A robotic leg joint measures its output angle at the far end of its motor. This part carries that angle through the hollow rotor to a magnetic sensor.

All sizes are along the joint's axis, z.

- Output hub: end face at z 15, with a 5 mm bore running down from it. The part turns with the hub and must not work loose.
- Rotor shaft: bore 6.8 mm from z 18 to z 57. It spins at up to 4,800 rpm and must never touch.
- Magnet: 6 mm across, 2.5 mm thick, its outer face level with the shaft's end at z 57. Nothing near it may distort its field.
- Load: only the magnet's weight.
- 400 a year.

The field must stay clean, so steel is out; I use 6061 aluminium. Drawn 6 mm rod already matches the magnet's diameter and leaves 0.4 mm to the spinning bore all round, so the long part needs no machining. The rod is sawn to 47.5 mm, and only the spigot is turned, in a collet.

The spigot is 4.96 mm across and 8 mm long, for bonding into the hub. Its shoulder lands on the hub's face and sets the magnet's height. If the spigot sits askew by its full play before the adhesive sets, the magnet end moves by about 0.25 mm, still inside the gap. A 0.4 mm chamfer leads it in.

CAD program (CadQuery, mm):

```python
"""Sensor stem."""

import cadquery as cq

MAGNET_Z = 54.5
STEM_D, STEM_SEAT, STEM_Z, STEM_SHOULDER = 6, 5, 7, 15

r, seat = STEM_D / 2, STEM_SEAT / 2 - 0.02
stem = (
    cq.Workplane("XY", origin=(0, 0, STEM_Z))
    .circle(seat)
    .extrude(STEM_SHOULDER - STEM_Z)
    .faces("<Z")
    .chamfer(0.4)
    .faces(">Z")
    .workplane()
    .circle(r)
    .extrude(MAGNET_Z - STEM_SHOULDER)
)

result = stem
```
